When a holding brake's coil is switched off, the armature must let go of the magnet at once. Bare iron on iron would stick. This part goes between them and travels with the armature over a stroke of 0.2 mm.

All positions are from the brake's axis. A 30 mm hub turns in the middle. Six springs press on the part at 22 mm radius with 118 N each. Three screw heads, 7 mm wide, stand through it at 27.5 mm radius (90°, 210°, 330°). Three 7 mm spacers at 50.5 mm (30°, 150°, 270°) guide it. Housing bosses 9.4 mm wide reach in to 48 mm radius at 0°, 50°, 130°, 180°, 230° and 310°, and leads pass at 90°. The bay is 56 mm in radius.

Every 0.1 mm of extra gap costs about 100 of the coil's 460 ampere-turns. Dry; 10,000 a year.

The part has to be non-magnetic and as thin as handling allows, because its thickness counts as air gap. Brass foil of 0.05 mm costs about 50 ampere-turns.

It covers the whole pole area, out to 54.5 mm radius, so that iron meets iron nowhere. The springs get no holes: they push through the foil onto the armature and so hold it there.

The openings follow the neighbours: a 31 mm bore for the hub, 8 mm holes for the screw heads, scallops of 10.6 mm for bosses and leads, and notches of 7.1 mm that slide on the spacers with 0.1 mm of play. Holes and outline are blanked at one stroke, which keeps the foil flat.

The part in build123d (millimetres):

```python
"""Armature shim."""

import math
from build123d import *

def polar(radius, angle):
    return radius * math.cos(math.radians(angle)), radius * math.sin(math.radians(angle))


def circle_of(radius, angles):
    return [polar(radius, angle) for angle in angles]


BAY_PILOT_D = 96
BRACKET_ANGLES = (0, 180)
COVER_ANGLES = (50, 130, 230, 310)
CORE_R = 54.5
CORE_BORE = 31
SCALLOP_W, SCALLOP_ANGLES, CORE_PLAY = 10.6, (*BRACKET_ANGLES, *COVER_ANGLES, 90), 0.2  # round the housing's bosses, and for the leads
SPACER_D = 7
SPACER_PLAY = 0.1
BRAKE_SCREW_R, SPACER_ANGLES = 50.5, (30, 150, 270)
CORE_SCREW_R, CORE_ANGLES, CORE_HEAD_D = 27.5, (90, 210, 330), 8  # driven from the brake's side; their heads stand in holes of the armature
CORE_HOLES = circle_of(CORE_SCREW_R, CORE_ANGLES)
SHIM_T = 0.05  # of brass: keeps the armature from sticking to the core


def brake_outline():
    """Field core, armature and end plate fill the housing between its bosses; the scallops' floors lie in the pilot."""
    with BuildSketch() as outline:
        Circle(CORE_R)
        with Locations(*[Rot(0, 0, angle) * Pos(CORE_R, 0) for angle in SCALLOP_ANGLES]):
            Rectangle(20, SCALLOP_W, mode=Mode.SUBTRACT)
        Circle((BAY_PILOT_D - CORE_PLAY) / 2)
        fillet([corner for corner in outline.vertices() if min(abs(corner.X), abs(corner.Y)) > 1], 2)
    return outline.sketch


def armature_outline():
    with BuildSketch() as outline:
        add(brake_outline())
        Circle(CORE_BORE / 2, mode=Mode.SUBTRACT)
        with Locations(*CORE_HOLES):
            Circle(CORE_HEAD_D / 2, mode=Mode.SUBTRACT)
        with PolarLocations(BRAKE_SCREW_R + 5, len(SPACER_ANGLES), SPACER_ANGLES[0]):  # notches that slide on the spacers; the armature's own, of the same shape, take the torque, and the foil takes none
            SlotCenterToCenter(10, SPACER_D + SPACER_PLAY, mode=Mode.SUBTRACT)
    return outline.sketch


with BuildPart() as shim:
    extrude(armature_outline(), amount=SHIM_T, dir=(0, 0, 1))

result = shim.part
```
